Design the arm that carries one motor of a quadcopter. One part number must serve all four corners, which are mirror images in pairs; that makes 12,000 a year.

Take the motor's axis as datum, with x pointing outward along the arm. The motor stands on the arm with four M3 screws on a 19 mm circle, at 45° to x. A 5.7 mm screw head at its centre ends just above the arm and must be reachable from below. At the body, the root is gripped between two flat plates by M3 screws at (−116.4, 6.0) and (−118.0, −6.0). The plates' edges lie about 110 mm from the motor.

Keep clear of the opposite arm, which begins at the line through (−134, 0) and (−125, −13.6), and of a circuit board whose edge runs from (−135.5, 2.2) to (−119, 13.3). At the two rear corners a tab of this board reaches further, to the line from (−132.9, −1.7) to (−125.0, 3.6). Three 2 mm leads lie side by side on top.

Thrust is 25 N upward. The motor should rise no more than 3 mm. Crashes are frequent, and every gram counts.

Stiffness at low mass decides this arm. I cut it by laser from 5 mm aluminium 7075-T6, lengthwise along the sheet's grain, then drill and anodise it. It has no countersinks or steps, so it can be turned over to make the opposite hand.

The blade is 12 mm wide, which also gives the three leads room side by side. Three slots of 20 x 5 mm lighten it. The outer two leads lie 2.1 mm off the middle and bear on the long edges of these slots, which could chafe through the insulation if they were left sharp. Before the arm is anodised, a 90° cutter therefore breaks the slots' edges by 0.3 mm, on both faces, since either may lie on top. The worst section is 85.5 mm from the motor, with 7 mm of metal left: 25 × 85.5 / (7 × 5² / 6) = 73 MPa, or 74 MPa with the edges broken, a small part of the yield. Over 110 mm the motor rises between 1.2 mm for a solid blade and 2.2 mm for one slotted throughout, within the 3 mm allowed.

The head widens round the four motor holes, and a 9 mm bore lets a key reach the centre screw. The root widens round its two holes and is trimmed at a slant, 0.05 mm short of the line where the opposite arm begins.

CAD program (CadQuery, mm):

```python
"""Arm. Along X from its motor's axis, which is the way of the sheet's grain. One arm serves all four corners: two of them lie on their backs."""

import math
import cadquery as cq

MOTOR_X, MOTOR_Y = 96.5, 111.5
ARM_T = 5
ROOT_OUTER, ROOT_INNER = (27, 18), (36, 10)  # the two screws of the front left arm
M3_CLEAR = 3.2
ROOT_MIDDLE = ((ROOT_OUTER[0] + ROOT_INNER[0]) / 2, (ROOT_OUTER[1] + ROOT_INNER[1]) / 2)
ARM_ANGLE = math.atan2(MOTOR_Y - ROOT_MIDDLE[1], MOTOR_X - ROOT_MIDDLE[0])
ARM_LENGTH = math.dist(ROOT_MIDDLE, (MOTOR_X, MOTOR_Y))
ARM_W, ARM_NECK = 12, 7.5
ARM_ROOT = [(21.3, 19.7, 2.5), (23.8, 12.5, 3), (29.5, 0.05, 1), (38.5, 0.05, 1), (41.8, 9.5, 3)]  # the roots butt on the centre line
ARM_HEAD = [(-16.5, ARM_W / 2, 3), (-9.5, 11.2, 3.5), (-5, 10.8, 3), (0, 8.2, 4), (5, 10.8, 3), (9, 11, 3), (11.5, 8.3, 3), (19, 6, 14), (26, 0, 1)]
ARM_EYE = [(8.3, 0, 1.6), (13, 4, 1.6), (19, 2.3, 1.6), (20.6, 0, 1.6)]
ARM_SLOTS, ARM_SLOT_X, ARM_SLOT_PITCH, ARM_SLOT_SIZE = 3, -54, 24, (20, 5)  # they lighten the arm
ARM_SLOT_BREAK = 0.3  # the outer leads bear on the slots' edges
MOTOR_PCD, ARM_BORE = 19, 9  # standard motor face: four M3 on a 19 mm circle


def whole(half):
    """The corners of a figure that is symmetric about X, from those of its left half."""
    return [*half, *[(x, -y, r) for x, y, r in reversed(half) if y]]


def figure(corners):
    """A polygon with rounded corners, as a closed wire."""
    sketch = cq.Workplane("XY")
    for i, (x, y, r) in enumerate(corners):
        at = cq.Vector(x, y)
        back = (cq.Vector(*corners[i - 1][:2]) - at).normalized()
        on = (cq.Vector(*corners[(i + 1) % len(corners)][:2]) - at).normalized()
        half = back.getAngle(on) / 2
        start = at + back * (r / math.tan(half))
        middle = at + (back + on).normalized() * (r / math.sin(half) - r)
        end = at + on * (r / math.tan(half))
        sketch = sketch.lineTo(start.x, start.y) if i else sketch.moveTo(start.x, start.y)
        sketch = sketch.threePointArc((middle.x, middle.y), (end.x, end.y))
    return sketch.close()


def from_motor(x, y):
    """A point of the aircraft along and across the front left arm, from its motor's axis."""
    dx, dy = x - MOTOR_X, y - MOTOR_Y
    c, s = math.cos(ARM_ANGLE), math.sin(ARM_ANGLE)
    return (dx * c + dy * s, dy * c - dx * s)


def round_slot(edge):
    """Whether an edge of the arm runs round one of its slots, on either face."""
    middle = edge.Center()
    return abs(middle.x - ARM_SLOT_X) < ARM_SLOTS * ARM_SLOT_PITCH / 2 and abs(middle.y) < ARM_SLOT_SIZE[1] and abs(middle.z - ARM_T / 2) > 1


root = [(*from_motor(x, y), r) for x, y, r in ARM_ROOT]
blade = [(along, -across, r) for along, across, r in whole([(ARM_NECK - ARM_LENGTH, ARM_W / 2, 4), *ARM_HEAD])]
eye = figure(whole(ARM_EYE)).extrude(ARM_T)
slots = (
    cq.Workplane("XY")
    .center(ARM_SLOT_X, 0)
    .rarray(ARM_SLOT_PITCH, 1, ARM_SLOTS, 1)
    .slot2D(*ARM_SLOT_SIZE)
    .extrude(ARM_T)
)

result = (
    figure(root + blade)
    .extrude(ARM_T)
    .cut(eye)
    .cut(slots)
    .faces(">Z")
    .workplane(origin=(0, 0, 0))
    .pushPoints([(0, 0)])
    .hole(ARM_BORE)
    .pushPoints([from_motor(*ROOT_OUTER), from_motor(*ROOT_INNER)])
    .hole(M3_CLEAR)
    .polarArray(MOTOR_PCD / 2, 45, 360, 4)
    .hole(M3_CLEAR)
    .edges()
    .filter(round_slot)
    .chamfer(ARM_SLOT_BREAK)  # on both faces, for either may lie on top
)
```
